In a starter solenoid, a push pin on the plunger strikes the switch rod after some free travel. On the way back it must catch the rod and jerk it, to part contacts that stick.

Design the piece that couples them:
- Rod: 4 mm, with an end collar 8.5 mm across and 2.5 mm thick.
- Pin: 6 mm, with the same collar, facing the rod's on one axis.
- Free travel between the collars: 8 mm. They must then meet face to face.
- The pull when the pin catches is estimated at up to 3 kN, for an instant.
- A coil spring with a 12.1 mm inside diameter surrounds the coupling and must not rub.
- On the rod's side, an insulating flange bears on the coupling's end with up to 80 N.
- The joint is never opened again. 200,000 a year.

A cup round both collars lets them slide and meet, and catches them at its two ends. As it is never opened, its mouth can simply be rolled in behind the pin's collar, with no extra part.

That asks for ductile steel: C10C, cold extruded as a straight cup, its floor pierced, then phosphated. The rod goes through the 5 mm floor hole, the pin's collar is laid in, and the mouth is closed to 6.6 mm round the 6 mm pin.

Length follows from the travel: 8 + 2 × 2.5 for the collars + 2 × 1.2 for the ends = 15.4 mm.

The bore is 9 mm for the 8.5 mm collars and the outside 11 mm, which leaves 0.55 mm to the spring all round. The 1 mm wall has a section of 31 mm²; 3 kN gives about 95 MPa. The 1.2 mm lip also bends under that pull and must be tested. The rolled lip laps the pin's collar by 0.95 mm, and the flat floor gives the insulating flange its seat.

The model, in FreeCAD:

```python
"""Coupling sleeve. A cup round both collars; its mouth is rolled in behind the push pin's collar, and keeps the plunger captive."""

import FreeCAD as App
import Part
from FreeCAD import Vector

STROKE = 12
CONTACT_GAP = 2.5
OVERTRAVEL = 1.5
ROD_TRAVEL = CONTACT_GAP + OVERTRAVEL
FREE_TRAVEL = STROKE - ROD_TRAVEL
COLLAR_T = 2.5
COUPLING_D, COUPLING_BORE, COUPLING_HOLE, COUPLING_MOUTH, COUPLING_END = 11, 9, 5, 6.6, 1.2
COUPLING_L = FREE_TRAVEL + 2 * (COLLAR_T + COUPLING_END)


def edges_at(shape, z):
    return [e for e in shape.Edges if all(abs(v.Z - z) < 1e-5 for v in e.Vertexes)]


cavity = Part.makeCylinder(
    COUPLING_BORE / 2, COUPLING_L - 2 * COUPLING_END, Vector(0, 0, COUPLING_END - COUPLING_L)
)
cavity = cavity.makeFillet(0.2, edges_at(cavity, -COUPLING_END))
cavity = cavity.makeFillet(0.4, edges_at(cavity, COUPLING_END - COUPLING_L))

coupling = Part.makeCylinder(COUPLING_D / 2, COUPLING_L, Vector(0, 0, -COUPLING_L))
coupling = coupling.makeFillet(0.5, edges_at(coupling, 0))
coupling = coupling.makeFillet(1.2, edges_at(coupling, -COUPLING_L))
coupling = coupling.cut(cavity)

# Both end holes stop inside the cavity
coupling = coupling.cut(Part.makeCylinder(COUPLING_HOLE / 2, COUPLING_L / 2, Vector(0, 0, -COUPLING_L / 2)))
coupling = coupling.cut(Part.makeCylinder(COUPLING_MOUTH / 2, COUPLING_L / 2, Vector(0, 0, -COUPLING_L)))

result = coupling
Part.show(result)
```
